Eight posts hold two plates of a mobile robot's frame 140 mm apart, and the cover panels screw to them. That makes 400 posts a year.

Measure from the lower plate's top face, on the post's axis. At each end an M5 screw comes through the plate on the axis and enters the post by 6 mm. A panel's inner face lies 10 mm from the axis, and its M4 screws enter by 7.5 mm. Four posts carry side panels, with screws at heights 25 and 115 mm. The other four carry end covers, with screws at 40 and 115 mm. I would like one part for both places.

The worst post carries about 600 N along its length. The robot works indoors and the posts are hidden behind the covers.

The job is a spacer with threads in three faces, so I saw it from 20 mm square 6061-T6 bar. The bar's flat side already lies 10 mm from the axis, where the panel needs it, and no face has to be milled. At 600 N the section through a cross hole sees 600 / 357 = 1.7 MPa; the threads decide the size.

Each end has an M5 thread 8.5 mm deep for the screw's 6 mm. One side has M4 threads 10 mm deep at 25, 40 and 115 mm. Side panels use the first and last, end covers the upper two. One spare hole per post is cheaper than two kinds of post and a chance to mix them up.

The end holes stop about 12 mm in, well short of the nearest cross hole. A drill jig places all five holes, and tumbling takes off the burrs. Hidden indoors, the posts stay bare.

CAD program (CadQuery, mm):

```python
"""Lower post."""

import cadquery as cq

PITCH = {4: 0.7, 5: 0.8}
LOWER_H = 140
POST = 20
LOWER_SCREWS, END_SCREWS = (25, 115), (40, 115)  # heights of the panel screws


def tapped(d, thread):
    """A tapped hole, drilled along -z from the origin."""
    r = (d - PITCH[d]) / 2
    depth = thread + 3 * PITCH[d]
    return (
        cq.Workplane("XZ")
        .polyline([(0, 0.2), (d / 2, 0.2), (d / 2, -thread), (r, -thread), (r, -depth), (0, -depth - 0.6 * r)])
        .close()
        .revolve(360, (0, 0), (0, 1))
    )


post = cq.Workplane("XY").box(POST, POST, LOWER_H, centered=(True, True, False))

# Both ends are tapped, and the face at +x takes a panel's screws.
end_hole = tapped(5, 8.5)
post = post.cut(end_hole.translate((0, 0, LOWER_H)))
post = post.cut(end_hole.rotate((0, 0, 0), (1, 0, 0), 180))

side_hole = tapped(4, 10).rotate((0, 0, 0), (0, 1, 0), 90)
for z in sorted({*LOWER_SCREWS, *END_SCREWS}):
    post = post.cut(side_hole.translate((POST / 2, 0, z)))

result = post
```
